- The user turns this screw with finger and thumb to set the grip of locking pliers.
- Datum: the tip; distances run back along the axis.
- The tip bears on the flat heel of a steel link with up to 1,450 N.
- The screw runs in a lug from 5 to 10 mm, with an M4 × 0.7 thread whose hand is still open.
- Drawing the tip back raises the grip, and users expect clockwise to mean stronger. The useful range is 0.44 mm.
- At the strongest setting it must stop positively, 0.09 mm back from the position given here.
- A coil spring, 5.6 mm outside and 5.5 mm long as fitted, sits behind the lug and keeps the screw from turning by itself.
- Oily, damp use; 50,000 a year.

Clockwise has to draw the screw out, so the thread is left-handed. The 0.44 mm range is then 225° of turn, a little over half a turn from lightest to strongest.

The screw is headed from 23MnB4, with thread and knurl rolled, then hardened and zinc plated. The head is 7 mm across and 3.5 mm long, enough for two fingers, and covers the spring. It starts at 15.5 mm, which leaves the spring its 5.5 mm behind the lug.

The front 5.5 mm is a plain point of 3.1 mm, thin enough to pass through the tapped lug. A groove in it, 2.3 mm at its floor, takes a standard DIN 6799 clip, which meets the lug after 45° and makes the stop. The lug pushes the 0.6 mm clip against the front wall of its 0.64 mm groove, so that wall sets the stop, and the groove runs from 4.31 to 4.95 mm. With the groove 0.04 mm further forward, the screw would stop 0.13 mm back, after 66°, and not at 0.09 mm. The groove is the weakest section: 1,450 N on 4.15 mm² is 350 MPa, acceptable in hardened steel. The tip's edge is rounded so that it doesn't dig into the heel.

The part in CadQuery (millimetres):

```python
"""Pressure screw."""

import cadquery as cq

LUG_FROM = 5
SCREW_D, SCREW_PITCH, SCREW_LENGTH, KNOB_D, KNOB_LENGTH = 4, 0.7, 15.5, 7, 3.5  # ISO M4, left-handed, so that clockwise draws the tip back and raises the grip
SCREW_TURN, POINT_D, POINT_LENGTH = (-180, 45), 3.1, 5.5  # from the lightest grip to the strongest, where the clip meets the lug
CLIP_GROOVE = 2.3
CLIP_SLOT, CLIP_THICK = 0.64, 0.6
CLIP_AT = LUG_FROM - SCREW_PITCH * SCREW_TURN[1] / 360  # the clip's rear face, with the clip against the groove's front wall

r, point, knob, top = SCREW_D / 2, POINT_D / 2, KNOB_D / 2, SCREW_LENGTH + KNOB_LENGTH

screw = (
    cq.Workplane("XZ")
    .moveTo(0, 0)
    .lineTo(point - 0.4, 0)
    .tangentArcPoint((point, 0.4), relative=False)
    .lineTo(point, POINT_LENGTH - 0.3)
    .lineTo(r, POINT_LENGTH)
    .lineTo(r, SCREW_LENGTH - 0.2)
    .tangentArcPoint((r + 0.2, SCREW_LENGTH), relative=False)
    .lineTo(knob - 0.4, SCREW_LENGTH)
    .tangentArcPoint((knob, SCREW_LENGTH + 0.4), relative=False)
    .lineTo(knob, top - 0.4)
    .tangentArcPoint((knob - 0.4, top), relative=False)
    .lineTo(0, top)
    .close()
    .revolve(360, (0, 0, 0), (0, 1, 0))
)

groove = (
    cq.Workplane("XY")
    .workplane(offset=CLIP_AT - CLIP_THICK + CLIP_SLOT)
    .circle(POINT_D)
    .circle(CLIP_GROOVE / 2)
    .extrude(-CLIP_SLOT)
)

result = screw.cut(groove)
```
